- In an axial piston pump, this part passes a spring's force to the retainer that holds the slippers on the tilting swashplate.
- Datum: the swashplate's pivot, on the shaft axis; forward is toward the swashplate.
- Retainer: hardened steel, with a hollow spherical seat of 31.53 mm radius about the datum. Untilted, the seat lies 6.5 to 11 mm forward; it tilts by up to 17°.
- Three 5 mm pins with 4 mm flat ends, 28.75 mm from the axis, push forward from 6 mm behind the datum, with 795 N together.
- Shaft: 22 teeth, module 2, 25°, ending 18 mm forward. The part turns with it at up to 2,000 rpm and must slide along it.
- Barrel nose: 52 mm diameter, ending 9.5 mm forward.
- Swashplate: a 60 mm bore begins 15 mm forward and tilts with the retainer.
- Runs in oil. 400 a year.

The retainer rocks on this part once a turn while 795 N presses them together, so I use bronze against its hardened steel. The guide is turned from tube and its teeth are broached.

Its outside is a ball of 31.5 mm radius about the pivot, which lets the retainer follow any tilt. At 17° the seat's edge swings to 2.8 mm behind the pivot, and the ball continues to 6 mm. The edge of the swashplate's bore stays 33.5 mm from the pivot, which leaves 2 mm at every tilt.

Behind, a 52.5 mm hollow takes the barrel's nose with 0.25 mm to spare all round and 2 mm at its end. The rim left round it is 4.7 mm wide, enough for the pins' flat ends, and is lapped there.

Only the front 6.5 mm has teeth. They turn just the guide and don't drive the barrel.

CAD program (FreeCAD, mm):

```python
"""Ball guide."""

import math

import FreeCAD as App
import Part
from FreeCAD import Vector

BELOW = Vector(0, 0, -1)


def polar(r, angle):
    return Vector(r * math.cos(math.radians(angle)), r * math.sin(math.radians(angle)), 0)


GUIDE_R, GUIDE_FRONT, GUIDE_BACK, GUIDE_HOLLOW = 31.5, 18, -6, (52.5, 11.5)
SPLINE_PLAY = 0.05
BARREL_SPLINE = (22, 2, 25)  # teeth, module, angle; involute, with a flat root


def spline_sizes(spline, hub=False):
    """Root and tip diameter of the shaft's teeth, or of the room for them in a hub."""
    teeth, module, _ = spline
    return (module * (teeth - 0.95), module * (teeth + 1.3)) if hub else (module * (teeth - 1.5), module * (teeth + 1))


def half_tooth(spline, d, play):
    """Half the angle that a tooth covers on the diameter d."""
    teeth, module, angle = spline
    pitch_d = module * teeth

    def involute(d):
        a = math.acos(pitch_d * math.cos(math.radians(angle)) / d)
        return math.tan(a) - a

    return math.degrees((math.pi * module / 2 + play) / pitch_d + involute(pitch_d) - involute(d))


def spline_flanks(spline, hub=False):
    """Three points on each flank, all round."""
    teeth = spline[0]
    root, tip = spline_sizes(spline, hub)
    rise = [(d / 2, half_tooth(spline, d, SPLINE_PLAY if hub else -SPLINE_PLAY)) for d in (root, (root + tip) / 2, tip)]
    return [[polar(r, 360 * (k + 0.5) / teeth - side * half) for r, half in rise[::side]] for k in range(teeth) for side in (1, -1)]


def spline_face(spline, hub=False):
    flanks = spline_flanks(spline, hub)
    edges = []
    for flank, following in zip(flanks, flanks[1:] + flanks[:1]):
        start, end = flank[-1], following[0]
        middle = (start + end).normalize() * end.Length
        edges.append(Part.Arc(*flank).toShape())
        edges.append(Part.Arc(start, middle, end).toShape())
    return Part.Face(Part.Wire(edges))


# The ball, cut off flat at the front and the back
guide = Part.makeSphere(
    GUIDE_R,
    Vector(0, 0, 0),
    Vector(0, 0, 1),
    math.degrees(math.asin(GUIDE_BACK / GUIDE_R)),
    math.degrees(math.asin(GUIDE_FRONT / GUIDE_R)),
    360,
)
hollow = Part.makeCylinder(GUIDE_HOLLOW[0] / 2, GUIDE_R, Vector(0, 0, GUIDE_HOLLOW[1]), BELOW)
teeth = spline_face(BARREL_SPLINE, hub=True).translated(Vector(0, 0, -GUIDE_R)).extrude(Vector(0, 0, 2 * GUIDE_R))

result = guide.cut(hollow).cut(teeth)
Part.show(result)
```
